On our rover the body is held level between two pivoting side frames by a beam that lies across the deck and turns on an upright pivot. I need that beam; four a year.

Datum: the pivot's axis and the beam's underside, which runs 20 mm above the deck. The pivot's bearing boss has a 50 mm spigot, 16 mm long, under a 72 mm flange with four M4 screws on a 63 mm circle. At 475 mm to each side an M10 screw from above holds a rod end; its ball's lower face is 20 mm above the datum, and a loose spacer fills what is left.

The rods push along the direction of travel, both the same way, with 100 N each from the payload; allow 350 N for bumps. The beam turns ±9°; at full turn the rods slope 10° from the level. Controls on the deck leave it 60 mm to each side of its centre line. It stands in rain and dust, and should be light, since it sits high.

This is a flat lever, loaded mostly in its own plane, so width does the work and thickness can go. I mill it from 16 mm 6061 plate, the length of the boss's spigot. A welded box would distort and then need machining at the pivot anyway.

The beam is 96 mm wide over the middle, which leaves 12 mm round the boss's flange, and tapers from 370 mm out to 13 mm radius at the tips. Six pockets from below leave a 3 mm skin on top, 7 mm side walls and 5 mm ribs. Opening downwards, they hold no water. Their 10.5 mm corners suit a 20 mm cutter.

At the innermost pocket 350 N × 430 mm = 150 Nm gives 150,000 × 48 / 582,000 mm⁴ = 12 MPa. The tip moves about 0.3 mm. At full turn the sloping rods also push up or down, with 350 N × sin 10° = 61 N. Across its thickness the section has only 9,900 mm⁴, so 61 N × 430 mm = 26 Nm adds 26,000 × 11.4 / 9,900 = 30 MPa at the lower edges of the side walls, 42 MPa in all, and the tip moves about 2.5 mm up or down. 6061-T6 yields at about 240 MPa. Strength is ample.

The M10 threads go right through the solid tips, and the four M4 threads stand in solid metal round the 50 mm bore. It weighs about 1.8 kg.

The part in CadQuery (millimetres):

```python
"""Differential bar. Lies across the deck, and keeps the body at the mean angle of the two side frames."""

import math
import cadquery as cq

LEAD = 0.5  # lead-in chamfer
PITCH = 0.7  # thread M4
BAR_T = 16
BAR_HALF = 48
BAR_TAPER = 370
BAR_TIP = 475
BAR_TIP_R = 13
BAR_EDGE, BAR_WALL = 4, 7
BOSS_SPIGOT_R = 25
BOSS_SCREW_R = 31.5

inner = BAR_HALF - BAR_WALL
nose_x = BAR_TIP + BAR_TIP_R * math.cos(math.radians(72))
nose_y = BAR_TIP_R * math.sin(math.radians(72))

bar = (
    cq.Workplane("XY")
    .moveTo(nose_x, -nose_y)
    .threePointArc((BAR_TIP + BAR_TIP_R, 0), (nose_x, nose_y))
    .lineTo(BAR_TAPER, BAR_HALF)
    .lineTo(-BAR_TAPER, BAR_HALF)
    .lineTo(-nose_x, nose_y)
    .threePointArc((-BAR_TIP - BAR_TIP_R, 0), (-nose_x, -nose_y))
    .lineTo(-BAR_TAPER, -BAR_HALF)
    .lineTo(BAR_TAPER, -BAR_HALF)
    .close()
    .extrude(BAR_T)
    .edges("|Z")
    .filter(lambda e: abs(e.Center().y) > BAR_HALF - 1)
    .fillet(100)
    .faces(">Z")
    .edges()
    .fillet(BAR_EDGE)
)

# pockets from below
pockets = (
    cq.Sketch()
    .push([(s * x, 0) for s in (1, -1) for x in (97, 205, 313)])
    .rect(103, 2 * inner)
    .reset()
    .vertices()
    .fillet(10.5)
)
bar = bar.cut(cq.Workplane("XY").placeSketch(pockets).extrude(BAR_T - 3))

spigot = (
    cq.Workplane("XZ")
    .polyline([
        (0, 0),
        (BOSS_SPIGOT_R, 0),
        (BOSS_SPIGOT_R, BAR_T - LEAD),
        (BOSS_SPIGOT_R + LEAD, BAR_T),
        (0, BAR_T),
    ])
    .close()
    .revolve(360, (0, 0, 0), (0, 1, 0))
)
bar = bar.cut(spigot)

# boss screws: thread and tapping drill, then the threads through the tips
bar = (
    bar.faces(">Z")
    .workplane(origin=(0, 0, BAR_T))
    .polarArray(BOSS_SCREW_R, 45, 360, 4)
    .hole(4, 11)
    .polarArray(BOSS_SCREW_R, 45, 360, 4)
    .hole(4 - PITCH, 11 + 3 * PITCH)
    .pushPoints([(BAR_TIP, 0), (-BAR_TIP, 0)])
    .hole(10)
)

result = bar
```
